Sixty fingertips a year are needed for the little finger of a hand prosthesis, each reaching 17 mm from the last joint's axis, which is the datum (X to the tip, Z to the back, mm). The joint is a 3 mm barrel with 8 mm heads 10 apart, through a nose 5.5 wide and 3 in radius on the middle segment. A 2 mm link pulls with 320 N on a 1.5 mm pin at (4.7, −5.1), and a replaceable conductive rubber pad covers the last 6.5 of the palm side below Z −1.8. The tip takes 66 N on the pad and 98 N sideways, flexes 69°, must pass a touchscreen's signal to the joint, and gets wet with sweat and soap.

Signal and sweat together rule out a coated metal, so the tip is bare grade 2 titanium, milled from a block.

Two ears lie outside the nose, 9.8 mm over their seats, so the barrel's heads close on them with slight end play. The lug for the link is 5 mm wide with a 2.2 mm slot, which leaves two cheeks of 1.4 mm. The pin's tapered ends leave 1.1 mm of each to bear: 320 / (2 × 1.1 × 1.5) = 97 MPa.

The pad has to stay on under side load and still come off when worn. A peg with a barb 0.8 mm wide all round holds its middle, and a groove behind each side lip holds its edges. No adhesive is needed, which would also insulate.

The room for the nose runs on as a hollow to 9.3 mm from the axis, which saves weight. The back carries a nail.

The part in build123d (millimetres):

```python
"""Tip 65."""

import functools
import math
from build123d import *

SEGMENTS = {65: (29.5, 18.5, 17), 70: (32, 19.5, 18.5), 75: (34.5, 21, 19.5)}
PLAY = 0.05
LEAD_IN = 0.3
CORNER = 0.8
POCKET_CORNER = 1.6
PIN_D = (4.7, -5.1)
SLOT_HALF = 1.1
TIP_LUG = (1.65, 2.5)
PIN = 1.5
NOSE_ROOM = (3.4, -2.8, 3.8)  # in the tip: front, floor, roof
TIP_HOLLOW = (7.7, -1, 2.3)  # short of the tip, floor, roof
NOSE_Y = 2.75
TIP_EAR_R = 4.4
TIP_SEAT_Y = 4.9
PAD_LENGTH, PAD_Z = {65: 6.5, 70: 9, 75: 9}, -1.8
PEG_ENDS, PEG_WIDTH, PEG_CORNER, PEG_BARB, PEG_Z = (1.6, 1.7), 4.6, 1.2, 0.8, (1.6, 2.3)  # its head: rubber left behind and ahead of it
PAD_RIB_Y, PAD_RIB, PAD_RIB_SHORT = 3.15, (1.6, 0.8), 4  # the pad's edges, tucked behind the tip's lips: width, height, and how far short of the tip their round front ends are centred
NAIL_ROOT, NAIL_HALF, NAIL_CROWN, NAIL_Z = 0.44, 4, 9, (0.9, 2.2, 3.9)  # underside, tip, root
POSTS = {"PIP": (4, 3, 0.5, 10.5, 1.2, 6.65), "DIP": (3, 2, 0.4, 8, 0.9, 5)}


def polar(radius, angle, about=(0, 0)):
    return (about[0] + radius * math.cos(math.radians(angle)), about[1] + radius * math.sin(math.radians(angle)))


def bearing(point, about=(0, 0)):
    return math.degrees(math.atan2(point[1] - about[1], point[0] - about[0]))


def faired(rows, count, smooth=False):
    """Rows at even steps, on curves that pass through the given ones: without overshoot, or smooth like a batten."""
    steps = [math.hypot(b[0] - a[0], max(abs(v - u) for u, v in zip(a[1:], b[1:]))) for a, b in zip(rows, rows[1:])]
    rates = [[(v - u) / h for u, v in zip(a, b)] for a, b, h in zip(rows, rows[1:], steps)]
    slopes = [rates[0], *([2 * p * q / (p + q) if p * q > 0 else 0 for p, q in zip(a, b)] for a, b in zip(rates, rates[1:])), rates[-1]]
    for k in list(range(1, len(steps))) * 12 * smooth:
        g, h = steps[k - 1], steps[k]
        slopes[k] = [(h * (3 * p - m) + g * (3 * q - n)) / (2 * (g + h)) for p, q, m, n in zip(rates[k - 1], rates[k], slopes[k - 1], slopes[k + 1])]
    out = []
    for i in range(count):
        s, k = i * sum(steps) / (count - 1), 0
        while k < len(steps) - 1 and s > steps[k]:
            s, k = s - steps[k], k + 1
        t, h = s / steps[k], steps[k]
        out.append([(1 + 2 * t) * (1 - t) ** 2 * a + t * (1 - t) ** 2 * h * p + t * t * (3 - 2 * t) * b + t * t * (t - 1) * h * q
                    for a, b, p, q in zip(rows[k], rows[k + 1], slopes[k], slopes[k + 1])])
    return out


def hoop(points):
    return Wire([Edge.make_spline(points, periodic=True, parameters=list(range(len(points) + 1)))])


@functools.cache
def limb(rows, count=10):
    """A smooth solid along X through rows (x, half width, z0, z1, n); n is 2 for an ellipse and 4 for a full section."""
    def section(x, half, z0, z1, n):
        ways = [polar(1, 15 * k - 90) for k in range(24)]
        reach = [(abs(c) ** n + abs(s) ** n) ** (-1 / n) for c, s in ways]
        return hoop([(x, half * c * r, (z0 + z1) / 2 + (z1 - z0) / 2 * s * r) for (c, s), r in zip(ways, reach)])
    return Solid.make_loft([section(*row) for row in faired(rows, count)])


def outline(points, radius=0, rounded=None):
    """A polygon whose corners are rounded: all of them, or those listed."""
    with BuildSketch(mode=Mode.PRIVATE) as sketch:
        with BuildLine():
            Polyline(*points, close=True)
        make_face()
        if radius:
            fillet([v for v in sketch.vertices() if rounded is None or any(math.dist((v.X, v.Y), points[k]) < 1e-4 for k in rounded)], radius)
    face = sketch.face()
    return face if face.normal_at().Z > 0 else -face


def mirrored(points):
    return [*points, *((x, -y) for x, y in reversed(points))]


def bar(p, q, width):
    """A straight strip with round ends about p and q."""
    with BuildSketch(mode=Mode.PRIVATE) as sketch:
        with Locations(((p[0] + q[0]) / 2, (p[1] + q[1]) / 2)):
            SlotCenterToCenter(math.dist(p, q), width, rotation=bearing(q, p))
    return sketch.face()


def cross_hole(at, diameter, y0=-10, y1=10):
    return Solid.make_cylinder(diameter / 2, y1 - y0, Plane((at[0], y0, at[1]), z_dir=(0, 1, 0)))


def pivot_bore(at, diameter, half):
    """A bore through cheeks whose faces stand at half, with a lead-in at both ends."""
    return [cross_hole(at, diameter), *(Solid.make_cone(diameter / 2 + LEAD_IN, 0, diameter / 2 + LEAD_IN, Plane((at[0], side * half, at[1]), z_dir=(0, -side, 0))) for side in (1, -1))]


def tip_rows(size):
    c = SEGMENTS[size][2]
    return ((-5, 5.35, -4.6, 5.05, 2.7), (0, 5.4, -4.6, 4.95, 2.9), (NAIL_ROOT * c - 0.5, 5.15, -5, 3.7, 3.2), (c - 4.5, 4.7, -5.1, 2.6, 3.4),
            (c - 2, 3.8, -4.9, 2, 3.6), (c - 0.7, 2.4, -4.6, 1.7, 3.8), (c - 0.3, 1, -4.4, 1.5, 4))


def lug(pin, root, radius, half):
    with BuildPart(mode=Mode.PRIVATE) as part:
        with BuildSketch(Plane.XZ):
            add(bar(pin, root, 2 * radius))
        extrude(amount=half, both=True)
    return part.part


def peg(length, x=0):
    """A peg under a tip that ends at x, with a barb all round"""
    (behind, ahead), (neck, head) = PEG_ENDS, PEG_Z
    with BuildPart(mode=Mode.PRIVATE) as part:
        for barb, top, bottom in ((PEG_BARB, 0, neck), (0, neck, head)):
            with BuildSketch(Plane.XY.offset(PAD_Z - top)):
                with Locations((x - (length - behind + ahead) / 2, 0)):
                    if barb:
                        Rectangle(length - behind - ahead - 2 * barb, PEG_WIDTH - 2 * barb)
                    else:
                        RectangleRounded(length - behind - ahead, PEG_WIDTH, PEG_CORNER)
            extrude(amount=top - bottom)
    return part.part


def pad_ribs(length, x=0):
    """The pad's two edges, which lie in grooves behind the lips of a tip that ends at x"""
    width, height = PAD_RIB
    with BuildPart(mode=Mode.PRIVATE) as part:
        with BuildSketch(Plane.XY.offset(PAD_Z)):
            add([bar((x - length + width / 2, y), (x - PAD_RIB_SHORT, y), width) for y in (PAD_RIB_Y, -PAD_RIB_Y)])
        extrude(amount=height)
    return part.part


@functools.cache
def make_tip(size):
    """Tip segment with its nail, the pad's recess and a lug for the link."""
    c = SEGMENTS[size][2]
    under, front, back = NAIL_Z
    root = NAIL_ROOT * c
    slope = Vector(c - root, 0, front - back).normalized()
    with BuildPart() as tip:
        add(limb(tip_rows(size), 18))
        with BuildSketch(Plane.XZ):
            add(outline([(0, 8), (-8, 8), (-8, -8), (1.5, -8), (1.5, -TIP_EAR_R - 0.1), (0, -TIP_EAR_R + 0.05)]))
            Circle(TIP_EAR_R, mode=Mode.SUBTRACT)
            add(outline([(c - PAD_LENGTH[size], PAD_Z), (c + 1, PAD_Z), (c + 1, -8), (c - PAD_LENGTH[size], -8)]))
        extrude(amount=10, both=True, mode=Mode.SUBTRACT)
        with BuildPart():
            with BuildSketch(Plane.XY.offset(under)):
                add(outline(mirrored([(root, NAIL_HALF), (c, NAIL_HALF)]), 3, (0, 3)))
                add(bar((0, 0), (c - NAIL_HALF, 0), 2 * NAIL_HALF + 0.002), mode=Mode.INTERSECT)
            extrude(amount=5)
            add(Solid.make_cylinder(NAIL_CROWN, 20, Plane(Vector(root, 0, back - NAIL_CROWN / slope.X) - slope * 4, z_dir=slope)), mode=Mode.INTERSECT)
        add([cross_hole((0, 0), POSTS["DIP"][3] + 0.3, -TIP_SEAT_Y, TIP_SEAT_Y), lug(PIN_D, (PIN_D[0] + 1, -2.5), *TIP_LUG), peg(PAD_LENGTH[size], c)])
        add([cross_hole((0, 0), 2 * (TIP_EAR_R + PLAY), *y) for y in ((TIP_SEAT_Y, 8), (-8, -TIP_SEAT_Y))], mode=Mode.SUBTRACT)
        for x, z0, z1 in (NOSE_ROOM, (2.6, -10, 0), (0, 0, 10)):
            with BuildSketch(Plane.YZ.offset(x)):  # room for the nose, under the hood
                with Locations((0, (z0 + z1) / 2)):
                    RectangleRounded(2 * NOSE_Y + 4 * PLAY, z1 - z0, CORNER)
            extrude(amount=-10, mode=Mode.SUBTRACT)
        short, floor, roof = TIP_HOLLOW
        with BuildSketch(Plane.YZ):
            with Locations((0, (floor + roof) / 2)):
                RectangleRounded(2 * NOSE_Y, roof - floor, POCKET_CORNER)
        extrude(amount=c - short, mode=Mode.SUBTRACT)
        with BuildSketch(Plane.XY.offset(-2.3)):
            add(bar((0, 0), (PIN_D[0] + 1.3, 0), 2 * SLOT_HALF))
        extrude(amount=-8, mode=Mode.SUBTRACT)
        add([*pivot_bore((0, 0), POSTS["DIP"][0], TIP_SEAT_Y), cross_hole(PIN_D, PIN), pad_ribs(PAD_LENGTH[size], c)], mode=Mode.SUBTRACT)
    return tip.part


result = make_tip(65)
```
